This is the rising column of a cleanroom robot: it carries the arm's main bearing and encloses the arm's drive. Its foot stands in a 140 mm recess, 2 mm deep, in a carriage. Eight M4 screws come up there on a 132 mm circle, at ±22, ±43, ±137 and ±169 degrees, and enter by 10.5 mm.

With the foot as zero, an 80 × 120 × 16 crossed-roller bearing sits at 181 mm, and a clamping cap with eight M3 screws on a 130 mm circle lies on the end at 198.5 mm. Parts inside reach 61 mm from the axis and, with their screw heads, up to 173 mm high, and the column must lift off over them. Outside, it slides through a fixed 141 mm bore without touching, with as small a gap as is safe. The arm brings 113 N m of overturning moment. Volume is 60 a year.

A closed round tube is the stiffest shape for a moment from any side, and it seals well in a round bore. I turn it from 6061 tube. The outside and the bearing seat are cut in one chucking, so the bearing runs true to the surface that slides through the bore.

The outside is 139.88 mm. It fits the carriage's recess and leaves a gap of 0.56 mm in the fixed bore. The inside is 124 mm, which clears the parts within by 1 mm. The 8 mm wall is just wide enough for the M4 threads at the foot. Under 113 N m it is stressed to about 1 MPa and bends by only 0.04 mrad over its length.

A ledge with a 111 mm bore, 7 mm thick, carries the bearing's outer ring. The 120 mm seat is 17.5 mm deep, so the cap's nose can enter 1.5 mm above the bearing. The eight foot screws see about 570 N each at worst.

The part in CadQuery (millimetres):

```python
"""Column."""

import math
import cadquery as cq

LEAD_IN = 0.5
LARGE_PILOT_PLAY = 0.12
PITCH = {3: 0.5, 4: 0.7}
CARRIAGE_Z = 165
CARRIAGE_T = 16
CARRIAGE_SINK = 2
COLUMN_D, COLUMN_BORE, COLUMN_TOP, COLUMN_CAP_T = 140, 124, 383.5, 6
COLUMN_Z = CARRIAGE_Z + CARRIAGE_T - CARRIAGE_SINK
COLUMN_CAP_Z = COLUMN_TOP - COLUMN_CAP_T
MAIN_BEARING_Z, MAIN_SHOULDER_D, MAIN_SHOULDER_H = 360, 111, 7
MAIN_BEARING_OUTSIDE = 120


def polar(r, angle):
    return r * math.cos(math.radians(angle)), r * math.sin(math.radians(angle))


def ring_of(d, count):
    return [polar(d / 2, k * 360 / count) for k in range(count)]


def tapped(size, depth, points):
    """Blind tapped holes, up from the XY plane, each with its pilot hole."""
    threads = cq.Workplane("XY").pushPoints(points).circle(size / 2).extrude(depth)
    pilots = cq.Workplane("XY").pushPoints(points).circle((size - PITCH[size]) / 2).extrude(depth + 3 * PITCH[size])
    return threads.union(pilots)


COLUMN_BOLTS = [polar((COLUMN_D + COLUMN_BORE) / 4, side * a) for a in (22, 43, 137, 169) for side in (-1, 1)]
COLUMN_H = COLUMN_CAP_Z - COLUMN_Z
CAP_BOLTS = ring_of((COLUMN_D + MAIN_BEARING_OUTSIDE) / 2, 8)

OUTER_R = (COLUMN_D - LARGE_PILOT_PLAY) / 2
SHOULDER_TOP = MAIN_BEARING_Z - COLUMN_Z
SHOULDER_BOTTOM = SHOULDER_TOP - MAIN_SHOULDER_H

# Half section (r, z)
COLUMN = [
    (OUTER_R, 0),
    (OUTER_R, COLUMN_H),
    (MAIN_BEARING_OUTSIDE / 2, COLUMN_H),
    (MAIN_BEARING_OUTSIDE / 2, SHOULDER_TOP),
    (MAIN_SHOULDER_D / 2, SHOULDER_TOP),
    (MAIN_SHOULDER_D / 2, SHOULDER_BOTTOM),
    (COLUMN_BORE / 2, SHOULDER_BOTTOM),
    (COLUMN_BORE / 2, 0),
]

column = (
    cq.Workplane("XZ")
    .polyline(COLUMN)
    .close()
    .revolve(360, (0, 0, 0), (0, 1, 0))
)

# Lead-ins: the shoulder's two edges, then both ends
column = column.edges(cq.selectors.RadiusNthSelector(0)).chamfer(LEAD_IN)
column = column.faces("<Z or >Z").edges().chamfer(LEAD_IN)

# Carriage screws from beneath, cap screws from the top
column = column.cut(tapped(4, 12, COLUMN_BOLTS))
column = column.cut(tapped(3, 8, CAP_BOLTS).mirror("XY").translate((0, 0, COLUMN_H)))

result = column
```
